The console of a walking-training robot is a plastic casing that hangs in front of its post. A metal part must tie it to the post's head, since people lean on the console.

Datum: the post's axis at the head's underside; y to the rear.
- The post is 28 mm across and passes through.
- The head is a block 48 mm wide, with its front face at y = −26 and a 1.5 mm chamfer round its underside. It has an M5 thread in each side at y = −18, 9.1 mm up, and two M4 threads underneath at (±17, 12).
- The casing hangs from two M3 screws, put in from below, at (±18, −69). The M4 screws hold its rear as well.
- Someone may press on the casing's front edge with 200 N, at y = −213.
- The casing's neck is 75 mm wide inside. Ahead of y = −22 two ribs stand on its floor, up to 6.1 mm above the datum, and leave 54 mm between them.
- A release lever runs out over the head's −x side at y = 0; its underside is 20.1 mm up.
- 150 a year.

I start with the lever. About the rear screws, 200 N at the front edge pulls on the two M3 points with 200 × 225 / 81 = 556 N. They lie 51 mm ahead of the head's side screws, so the part bends there with 28 N m.

A flat strip of 1.9 mm sheet would see 900 MPa. Folded up at both sides into a channel 21 mm high, the same sheet sees about 77 beside the side screws' holes, which 5052-H32 carries easily. The alloy also bends at an inside radius equal to its thickness.

The flanges do a second job. They embrace the head with 0.2 mm of room each side and take the M5 screws, so the load enters the head from both sides and not through the web alone. The web has a 30 mm hole for the post, clearance holes for the M4 screws, and two 4.2 mm holes for self-clinching M3 nuts, as nobody can reach in to hold a nut. Holes near the bends are drilled after folding.

The model, in build123d:

```python
"""Console tray. A channel, screwed to the head's sides; the tub, which is the casing's lower half, hangs from it.

The origin is on the post's axis at the web's underside, 1.9 below the head's underside.
TRAY_Z, FLANGE_TOP and FLANGE_SCREW_Z are heights above the casing's underside.
"""

import math
from build123d import *

SIDES = (1, -1)


def tan(degrees):
    return math.tan(math.radians(degrees))


TRAY_Z, TRAY_T, TRAY_PLAY, TRAY_SPAN, TRAY_BORE, FLANGE_TOP = 6, 1.9, 0.2, (-79, 20), 30, 27
HEAD_BLOCK_W = 48
TRAY_SCREWS = [(-17, 12), (17, 12)]
FLANGE_SCREW_Y = -18
FLANGE_SCREW_Z = 17
FLANGE_X = HEAD_BLOCK_W / 2 + TRAY_PLAY + TRAY_T  # the outside of the tray's flanges
TUB_SCREWS = [(side * 18, -69) for side in SIDES]
CLEAR = {3: 3.4, 4: 4.5, 5: 5.5, 6: 6.6}  # ISO 273, medium
CLINCH_HOLE = 4.2  # for M3 self-clinching nuts and standoffs
X = Vector(1, 0, 0)
Z = Vector(0, 0, 1)


def pin(at, way, d, length, draft=0):
    """A round pin from a point; it narrows by its draft."""
    plane = Plane(at, z_dir=way)
    if draft:
        return Solid.make_cone(d / 2, d / 2 - length * tan(draft), length, plane)
    return Solid.make_cylinder(d / 2, length, plane)


def tray_holes():
    """Place and diameter of the screws' holes in the web."""
    return [*(((x, y, 0), CLEAR[4]) for x, y in TRAY_SCREWS), *(((x, y, 0), CLINCH_HOLE) for x, y in TUB_SCREWS)]


(front, back), t = TRAY_SPAN, TRAY_T
with BuildPart() as part:
    with BuildSketch(Plane.XZ.offset(-back)):
        RectangleRounded(2 * FLANGE_X, 60, 2 * t, align=(Align.CENTER, Align.MIN))
        with Locations((0, t)):
            RectangleRounded(2 * (FLANGE_X - t), 70, t, align=(Align.CENTER, Align.MIN), mode=Mode.SUBTRACT)
        Rectangle(70, FLANGE_TOP - TRAY_Z, align=(Align.CENTER, Align.MIN), mode=Mode.INTERSECT)
    extrude(amount=back - front)
    for at, d in [((0, 0, 0), TRAY_BORE), *tray_holes()]:
        add(pin(at, Z, d, t), mode=Mode.SUBTRACT)
    add(pin((-FLANGE_X, FLANGE_SCREW_Y, FLANGE_SCREW_Z - TRAY_Z), X, CLEAR[5], 2 * FLANGE_X), mode=Mode.SUBTRACT)

result = part.part
```
